Toothed driver for one of a feed mixer's two conveyor chains. It runs in the feed itself, with grit and acid, and will wear out before the shaft does. Annual need: 120.

- Chain: pitch 80 mm, rollers 18 mm in diameter, 20 mm between the inner plates. One turn must move it 640 mm.
- Hub: a spigot of 69.7 mm and a flange of 125 mm, with four M10 bolts at the corners of a 72 mm square.
- A roller must sit in line with each bolt, so that both chains keep step.
- Pull: 6.5 kN at the drive's peak, or 12.9 kN if a jam loads one chain alone.
- Slow: 17 rpm.
- The hub must be reusable when this part is replaced.

Wear decides the material: 450 HB plate is hard throughout, so the teeth need no heat treatment after cutting. It comes as flat plate and can be lasered, with teeth, bore and bolt holes in one contour.

A travel of 640 mm per turn at 80 mm pitch means eight teeth, on a pitch radius of 104.5 mm. The seats are cut to a radius of 9.1 mm, 0.1 mm over the roller's. The tips stand 6.3 mm beyond the pitch circle.

At 15 mm thick the ring has 2.5 mm of room on each side between the chain's plates, for dirt and side play. The worst pull of 12.9 kN presses on 15 × 18 mm with 48 MPa.

The 70 mm bore centres on the spigot, and four 11 mm holes take the bolts. They lie at 45°, under roller seats, with 39 mm of steel between hole and seat.

CAD program (build123d, mm):

```python
"""Sprocket ring."""

from math import cos, radians, sin
from build123d import *

CHAIN_PITCH = 80
CHAIN_TEETH = 8
CHAIN_ROLLER = 18
RING_T = 15
RING_BOLTS = 72
HUB_D = 70
CLEAR = {3: 3.2, 4: 4.5, 5: 5.5, 6: 6.6, 8: 9, 10: 11, 12: 13.5, 16: 17.5, 20: 21}
THROUGH = 3000
BOTH, CENTRE, CUT = (-1, 1), [(0, 0)], Mode.SUBTRACT


def square(side):
    return [(a * side / 2, b * side / 2) for a in BOTH for b in BOTH]


def polar(r, angle):
    return r * cos(radians(angle)), r * sin(radians(angle))


def pad(sketch, z0, z1, plane=Plane.XY, mode=Mode.ADD):
    """Extrudes a sketch from z0 to z1 over a plane."""
    extrude(plane.offset(z0) * sketch, z1 - z0, dir=plane.z_dir, mode=mode)


def boss(d, z0, z1, at=CENTRE, plane=Plane.XY, mode=Mode.ADD):
    with BuildSketch() as face:
        with Locations(*at):
            Circle(d / 2)
    pad(face.sketch, z0, z1, plane, mode)


def holes(d, at=CENTRE, z0=-THROUGH, z1=THROUGH, plane=Plane.XY):
    boss(d, z0, z1, at, plane, CUT)


def pitch_radius(pitch, teeth):
    return pitch / 2 / sin(radians(180 / teeth))


def sprocket(pitch, teeth, roller, width):
    """A toothed disc about z = 0, with a roller seat on +x."""
    radius, seat = pitch_radius(pitch, teeth), roller / 2 + 0.1
    x, y = polar(seat, 120)
    dx, dy = polar(roller, 30)
    with BuildSketch() as disc:
        Circle(radius + 0.35 * roller)
        with PolarLocations(radius, teeth):
            Circle(seat, mode=CUT)
            Polygon((x, -y), (x + dx, -y - dy), (x + dx, y + dy), (x, y), align=None, mode=CUT)
    pad(disc.sketch, -width / 2, width / 2)


with BuildPart() as piece:
    sprocket(CHAIN_PITCH, CHAIN_TEETH, CHAIN_ROLLER, RING_T)
    holes(HUB_D)
    holes(CLEAR[10], square(RING_BOLTS))

result = piece.part
```
